Spilled seed must not run forward into a field tractor's drives. A low upright board across the front of the seed box's place stops it.

Datum: the top of the wooden deck, the tractor's middle plane, and the board's rear face.
1. Side boards stand at both ends, with inner faces 195 mm from the middle.
2. Each side board has two 4.5 mm screw holes, 40 and 85 mm up and 7.5 mm ahead of the datum face. Their screws reach 23 mm beyond it.
3. The deck has three countersunk 4.5 mm holes at the middle and 130 mm each side, also 7.5 mm ahead. Their screws reach 28 mm above the deck.
4. A round plate begins 5 mm behind the datum face, its top 69 mm up. The board must stand at least 30 mm above it.
5. The box may knock the top edge with 250 N.
6. Damp, dust; ten a year.

Plywood suits a board that is screwed to other wood and takes knocks. It is routed to 390 × 114 mm from 15 mm sheet and varnished against damp. The length fits between the side boards, and the height puts the top 45 mm above the round plate.

With 15 mm thickness, every screw runs in the middle of the edge, with more than 5 mm of wood each side. Edge screws can split the layers, so all seven holes are drilled as 2.8 mm pilots, 32 mm deep: three in the lower edge and two in each end. That depth is more than either kind of screw reaches.

A knock from the box pushes forward. The four end screws then work in shear against the side boards, which spares the three deck screws from being levered out alone.

The part in OpenSCAD (millimetres):

```openscad
// Rim front, built from the datum: x to the tractor's left, y up, z forward.
//
// The constants and screw places are the tractor's own: y rearward from its nose, z up from the ground.

$fn = 96;

SIDES = [1, -1];  // left, right
WOOD_PILOT = 2.8;
RAIL_HEIGHT = 60;
FRAME_BOTTOM = 204;
FRAME_TOP = FRAME_BOTTOM + RAIL_HEIGHT;
DECK = 12;
DECK_TOP = FRAME_TOP + DECK;
BOARD = 15;
RIM_HALF = 195;
RIM_FRONT_Y = 1155;
RIM_HEIGHTS = [114, 104];
RIM_FRONT_SPOTS = [for (x = [-130, 0, 130]) [x, RIM_FRONT_Y + BOARD / 2, DECK_TOP]];
CORNER_SCREW_HEIGHTS = [40, 85];  // above the deck
RIM_PILOT = 31;

// A hole up from its mouth at the origin, 1 mm deeper than its depth says.
module drill(d, depth) {
    translate([0, 0, -1])
        cylinder(d = d, h = depth + 2);
}

// Pilot holes at their places in the tractor.
module rim_front_holes() {
    for (at = RIM_FRONT_SPOTS)
        translate(at)
            drill(WOOD_PILOT, RIM_PILOT);

    for (side = SIDES, z = CORNER_SCREW_HEIGHTS)
        translate([side * RIM_HALF, RIM_FRONT_Y + BOARD / 2, DECK_TOP + z])
            rotate([0, -side * 90, 0])
                drill(WOOD_PILOT, RIM_PILOT);
}

module rim_outline(length, height) {
    translate([-length / 2, 0])
        square([length, height]);
}

difference() {
    linear_extrude(BOARD)
        rim_outline(2 * RIM_HALF, RIM_HEIGHTS[0]);

    // From the tractor's frame to the board's own
    rotate([-90, 0, 0])
        translate([0, -(RIM_FRONT_Y + BOARD), -DECK_TOP])
            rim_front_holes();
}
```
